A silicon-melting furnace needs insulation between its spill tray, taken as 1,300 C, and its cooled base at 100 C, passing no more than 4 kW in argon at 20 mbar; 100 are needed a year. It lies in a base recess 992 mm across and 70 mm deep and carries the flat 980 mm tray, which with everything stacked on it and a full spill weighs 530 kg. A 170 mm tube passes through the centre and six 120 mm tubes pass at radius 335 mm (0 and 180 degrees), 310 mm (90 and 270) and 350 mm (45 and 225), and a jacket of 992 mm bore is later lowered round whatever stands above the recess.

The piece must insulate at 1,300 C without giving off oxide, so it is purified rigid graphite felt, milled from board.

- **Thickness.** At about 0.3 W/mK, 100 mm over 0.68 m² passes 0.3 x 0.68 x 1,200 / 0.1 = 2.4 kW. Half the thickness would pass 4.9 kW and miss the limit.
- **Load.** 5,200 N over 0.68 m² is under 0.01 MPa, so a plain flat disc will do.
- **Outline.** At 990 mm it drops into the recess with 1 mm a side.
- **Holes.** They are 172 and 122 mm, again 1 mm a side, which lets the felt slide down over standing tubes while leaving little open gap for heat.
- **Top edge.** The disc stands 30 mm above the recess, where the jacket comes down round it. A 6 mm chamfer guides the jacket on, so its bore does not catch and crumble the edge.

The part in CadQuery (millimetres):

```python
"""Bottom felt."""

import math

import cadquery as cq

LOOSE = 2  # on the diameter, round felt
LEAD = 6  # chamfer that guides a hoisted piece into its seat
JACKET_BORE = 992  # the base's recess is as wide
FELT_H = 100
HEATER_POST_R, DISC_POST_R, EXHAUST_R = 335, 310, 350  # where the six 120 mm tubes pass
HEATER_ANGLES, DISC_ANGLES, EXHAUST_ANGLES = (0, 180), (90, 270), (45, 225)
PIPE_D = 120
GUARD_D = 170


def on_circle(radius, angles):
    return [(radius * math.cos(math.radians(a)), radius * math.sin(math.radians(a))) for a in angles]


ELECTRODES = on_circle(HEATER_POST_R, HEATER_ANGLES) + on_circle(DISC_POST_R, DISC_ANGLES)
EXHAUSTS = on_circle(EXHAUST_R, EXHAUST_ANGLES)
PORTS = ELECTRODES + EXHAUSTS

result = (
    cq.Workplane("XY")
    .circle((JACKET_BORE - LOOSE) / 2)
    .extrude(FELT_H)
    .faces(">Z")
    .edges()
    .chamfer(LEAD)  # guides the jacket's bore down round the felt
    .faces(">Z")
    .workplane(origin=(0, 0, 0))
    .hole(GUARD_D + LOOSE)
    .pushPoints(PORTS)
    .hole(PIPE_D + LOOSE)
)
```
